- Links the yaw and pitch axes of a small camera gimbal.
- Datum: where the axes cross; x forward, y left, z up; mm.
- Yaw motor above: face 14 across at z = 17, M1.6 threads at y = ±4.5.
- Pitch motor on the left: 14 across, 7 long, its outer face at y = 17.5, M1.6 threads at x = ±4.5.
- On the right a flanged bearing, 7 x 3 with a flange of 8.1 x 0.8, carries the other pivot. Its inner end is at y = -19.6 and it goes in from outside.
- The pitching part has a stop flag at y = -19 to -17, radius 6.4 round the pitch axis, that hangs below it. With the camera level, its front edge lies 1.75 below the axis and its rear edge 2.6 behind it. It must be stopped beyond -90 and +30 degrees of pitch.
- Above z = 10 the bay's walls stand at y = ±20.7, closing in to ±20.4 at z = 19; yaw is 20 degrees each way.
- Load: 6 N in any direction in a hard landing. The right pivot slides along its axis.
- 300,000 a year.

Because the right pivot slides, the left arm takes all of a side load: 6 N × 16.4 mm where it runs into the bridge, with a section of about 10 x 1.3 mm, gives 35 MPa. Die cast A380 bears that with room to spare. It comes to shape at this volume, and only the holes, the bearing seat and the two motor faces are cut.

The casting has 0.55 degrees of draft either side of x = 0. On faces left like that each motor would rock on a ridge, with 0.07 mm of gap at its rim, so both are cast with 0.3 mm more metal and milled flat at z = 17 and y = 17.5. On the left arm the cutter stops at z = 8, clear of the motor, and the arm stays 1.6 mm thick above that. The inside corners between bridge and arms have a radius of 1 mm, because a casting may crack at sharp ones.

The yoke is a bridge under the yaw motor with an arm on each side, mostly 1.3 mm thick, parted on the plane x = 0.

The bearing needs a seat out to y = -21.8, which is further than the bay's wall. So the right arm comes down inside the wall and is cranked outward only below z = 8.5. The seat is 2.2 mm thick and reamed for a press fit, and the bearing's flange stops on its outer face.

The crank's underside forms a ledge at z = 3.7. The flag meets it at about 59 degrees up and 104 down, so no separate stop is needed.

CAD program (build123d, mm):

```python
"""Gimbal yoke. Its right arm is cranked out to the bearing, below the walls of the bay; the ledge under the crank stops the pitch."""

from math import atan2, cos, radians, tan
from build123d import *

DRAFT = 1
SIDES = (1, -1)
SMALL_CLEAR = 1.8
GIMBAL = (92, 0, 18)
GIMBAL_MOTOR_D, GIMBAL_MOTOR_HIGH, GIMBAL_BOLT = 14, 7, 4.5
DAMPING_Z = 42
YOKE_TOP, YOKE_LEFT, YOKE_RIGHT, YOKE_CRANK, CAST = DAMPING_Z - GIMBAL_MOTOR_HIGH - GIMBAL[2], 17.5, -19.6, 1.8, 1.3
PITCH_BEARING, BEARING_FLANGE = (3, 7, 3), (8.1, 0.8)  # F683
PITCH_LEDGE = 3.7
MILLED, ROOT = 0.3, 1  # metal cast over both motor faces and milled off, and radius of the inside corners under the bridge


def pairs(*places):
    return [(x, side * y) for x, y in places for side in SIDES]


def rim(points, z=0, r=0, inset=0):
    """A closed outline at height z with corners of radius r, moved inward by inset."""
    corners = [Vector(x, y, z) for x, y in points]
    if sum(a.cross(b).Z for a, b in zip(corners, corners[1:] + corners[:1])) < 0:
        corners.reverse()
    arcs = []
    for k, p in enumerate(corners):
        a, b = (p - corners[k - 1]).normalized(), (corners[(k + 1) % len(corners)] - p).normalized()
        turn = atan2(a.cross(b).Z, a.dot(b))
        inward = Vector(0, 0, 1).cross(a + b).normalized()
        p = p + inward * (inset / cos(turn / 2))
        way = 1 if turn > 0 else -1
        radius = max(r - way * inset, 0.2) if r else 0
        run = radius * abs(tan(turn / 2))
        arcs.append((p - a * run, p + inward * (way * radius * (1 / cos(turn / 2) - 1)), p + b * run))
    edges = []
    for k, arc in enumerate(arcs):
        edges += [Edge.make_line(arcs[k - 1][2], arc[0])] + ([Edge.make_three_point_arc(*arc)] if r else [])
    return Wire(edges)


def stack(*rims):
    return Solid.make_loft(list(rims), ruled=True)


def prism(points, z0, z1, r=0, draft=DRAFT, inset=0):
    """An outline drawn from z0 to z1, narrowing by the draft."""
    if not draft:
        return Solid.extrude(Face(rim(points, z0, r, inset)), (0, 0, z1 - z0))
    low, high = rim(points, z0, r, inset), rim(points, z1, r, inset + abs(z1 - z0) * tan(radians(draft)))
    if r:
        return stack(low, high)
    walls = [Face(Wire.make_polygon([a @ 0, a @ 1, b @ 1, b @ 0])) for a, b in zip(low.edges(), high.edges())]
    return Solid(Shell([Face(low), *walls, Face(high)]))


def across(points, y0, y1, r=0, draft=0):
    """A side outline (x, z) drawn from y0 to y1."""
    return Plane.XZ * prism(points, -y0, -y1, r, draft)


def along(points, x0, x1, r=0, draft=0, inset=0):
    """A cross section (y, z) drawn from x0 to x1."""
    return Plane.YZ * prism(points, x0, x1, r, draft, inset)


def rod(start, way, d, long, draft=0):
    plane = Plane(start, z_dir=way)
    return Solid.make_cone(d / 2, d / 2 - long * tan(radians(draft)), long, plane) if draft else Solid.make_cylinder(d / 2, long, plane)


def post(at, z0, z1, d, draft=0):
    return rod((*at, z0), (0, 0, z1 - z0), d, abs(z1 - z0), draft)


def bore(at, mouth, end, d, lead=0.3):
    """A hole and its chamfer."""
    return [post(at, mouth, end, d), post(at, mouth, mouth + (2 * lead if end > mouth else -2 * lead), d + 2 * lead, 45)]


CUT, KEEP = Mode.SUBTRACT, Mode.INTERSECT
CENTRE = (0, 0)

r, under = GIMBAL_MOTOR_D / 2, YOKE_TOP - CAST
left, right, inner = YOKE_LEFT + CAST, YOKE_RIGHT - PITCH_BEARING[2] + BEARING_FLANGE[1], YOKE_RIGHT + YOKE_CRANK
outline = [(right, -9), (right, 5.5), (inner - 1.6, 8.5), (inner - 1.6, YOKE_TOP - 1), (inner - 0.6 + MILLED, YOKE_TOP + MILLED), (left - 1 - MILLED, YOKE_TOP + MILLED), (left, YOKE_TOP - 1), (left, -9),
           (inner + 2, -9), (inner + 2, PITCH_LEDGE), (YOKE_RIGHT, PITCH_LEDGE), (YOKE_RIGHT, -9)]
room = [(inner, -12), (YOKE_LEFT - MILLED, -12), (YOKE_LEFT - MILLED, under), (inner, under)]  # between the arms
with BuildPart() as part:
    add([across([(-5, YOKE_TOP), (-5, under), (-4, 0), (4, 0), (5, under), (5, YOKE_TOP)], right, left), post(CENTRE, under, YOKE_TOP, 2 * r)])
    add([rod((0, left, 0), (0, -1, 0), 2 * r, 4), rod((0, right, 0), (0, 1, 0), 10, 4)])
    add(along(outline, 0, r + 1, draft=0.55) + along(outline, 0, -r - 1, draft=0.55), mode=KEEP)  # the yaw motor's face stays flat at YOKE_TOP, as milled
    add(Plane.YZ * stack(*[rim(room, x, ROOT, -abs(x) * tan(radians(0.55))) for x in (-r - 1, 0, r + 1)]), mode=CUT)
    add(along([(YOKE_LEFT - 1, -9), (YOKE_LEFT, -9), (YOKE_LEFT, r + 1), (YOKE_LEFT - 1, r + 1)], -r - 1, r + 1), mode=CUT)  # mills the pitch motor's face
    add([post(at, under, YOKE_TOP, SMALL_CLEAR) for at in pairs((0, GIMBAL_BOLT))], mode=CUT)
    add([rod((side * GIMBAL_BOLT, YOKE_LEFT, 0), (0, 1, 0), SMALL_CLEAR, CAST) for side in SIDES], mode=CUT)
    add([Plane.XZ * cut for cut in bore(CENTRE, -right, -YOKE_RIGHT, PITCH_BEARING[1] - 0.01, 0.2)], mode=CUT)  # press seat of an F683 bearing, whose flange is the stop

result = part.part
```
